For the rotors of a cargo drone that turn clockwise seen from above, design the folding blade. Two blades share a rotor. Each turns on a 10 mm post, 31 mm from the rotor's axis, in a gap of 8 mm that also holds two 1 mm washers. The hub's middle block, 24 mm wide, stands 12.6 mm inboard of the post, and the blade must swing past it by 94° either way. The next rotor's axis is 814 mm away, and its blades are as long. In hover the rotor turns at 2,750 rpm for 59 N; at 3,730 rpm it must lift 106 N with no more than 3.9 N m. At that speed a blade of about 50 g pulls on its post with up to 1.4 kN. Rain, dust and air of 45 °C are normal, and low price matters. Six thousand a year are needed.

A twisted, tapering aerofoil at 6,000 a year calls for a mould. Glass-filled nylon keeps the blade cheap.

From post to tip it measures 350 mm, a rotor of 762 mm, which leaves 52 mm to the neighbour's tips. The chord is widest, 58 mm, at 72 mm from the post. The pitch falls from 21° there to 9° at the tip, because the outer sections move faster. Camber is 3.5 % of the chord, and the trailing edge is 0.8 mm thick so that it fills.

The root is a flat eye, 5.8 mm thick, which leaves 0.2 mm of play between the washers. Its 11.5 mm radius passes the hub's block. Beside the 10.2 mm hole 74 mm² remain, so 1.4 kN gives 19 MPa.

Stiffness is the weak point. The blade relies on its own pull to stay straight and may twist under load; lift and flutter must be tested before flight.

The model, in CadQuery:

```python
"""Blade CW."""

import math
import cadquery as cq

PROP_R = 381
BLADE_PIVOT = 31
ROOT_R = 11.5
ROOT_T = 5.8
ROOT_TO = 17
ROOT_HOLE = 10.2
BLADE = [(22, 12, -13, 5.6, 3), (34, 16, -20, 5.2, 13), (50, 21, -29, 4.8, 20), (72, 24, -34, 4.5, 21), (105, 24, -33, 4.3, 18),
         (150, 21, -29, 3.9, 15), (205, 18, -23, 3.3, 12), (258, 15, -17, 2.7, 11), (305, 12, -12, 2.2, 10), (335, 10, -9, 1.9, 9),
         (345, 7, -7, 1.7, 9), (PROP_R - BLADE_PIVOT, 2, -4, 1.4, 9)]
BLADE_ROOT = [(ROOT_TO - 8, 8, -8, ROOT_T - 1.5, 0), (ROOT_TO - 1, 10.5, -10.5, ROOT_T - 0.5, 0)]
BLADE_EDGE = 0.8                        # thickness of the trailing edge
CAMBER = 0.035                          # of the chord


def sin(angle):
    return math.sin(math.radians(angle))


def cos(angle):
    return math.cos(math.radians(angle))


def mean_line(row, hand, along):
    """The point (y, z) of a section's mean line at that share of the chord from the nose; the camber fades out toward the flat root."""
    _, lead, trail, _, pitch = row
    chord = lead + (trail - lead) * along
    arch = 4 * along * (1 - along) * CAMBER * (lead - trail) * min(pitch / 9, 1)
    return cq.Vector(hand * chord * cos(pitch), chord * sin(pitch) + arch)


def blade_section(row, hand):
    """A cambered aerofoil with a round nose and a blunt trailing edge."""
    x, thick, nose = row[0], row[3], mean_line(row, hand, 0)
    shape = [(0.04, 0.5), (0.15, 0.87), (0.35, 1), (0.65, 0.75), (1, 0)]
    sides = [[mean_line(row, hand, along) + cq.Vector(0, share * (BLADE_EDGE + full * (thick - BLADE_EDGE))) for along, full in shape] for share in (0.5, -0.5)]
    return cq.Workplane("YZ", origin=(x, 0, 0)).spline([*reversed(sides[0]), nose, *sides[1]]).close().val()


def blade(hand):
    aerofoil = cq.Solid.makeLoft([blade_section(row, hand) for row in BLADE_ROOT + BLADE])
    return (
        cq.Workplane("XY")
        .circle(ROOT_R)
        .extrude(ROOT_T / 2, both=True)
        .union(cq.Workplane("XY").box(ROOT_TO, 2 * ROOT_R, ROOT_T, centered=(False, True, True)))
        .union(cq.Workplane(obj=aerofoil))
        .cut(cq.Workplane("XY").cylinder(ROOT_T, ROOT_HOLE / 2))
    )


result = blade(1).mirror("XZ")
```
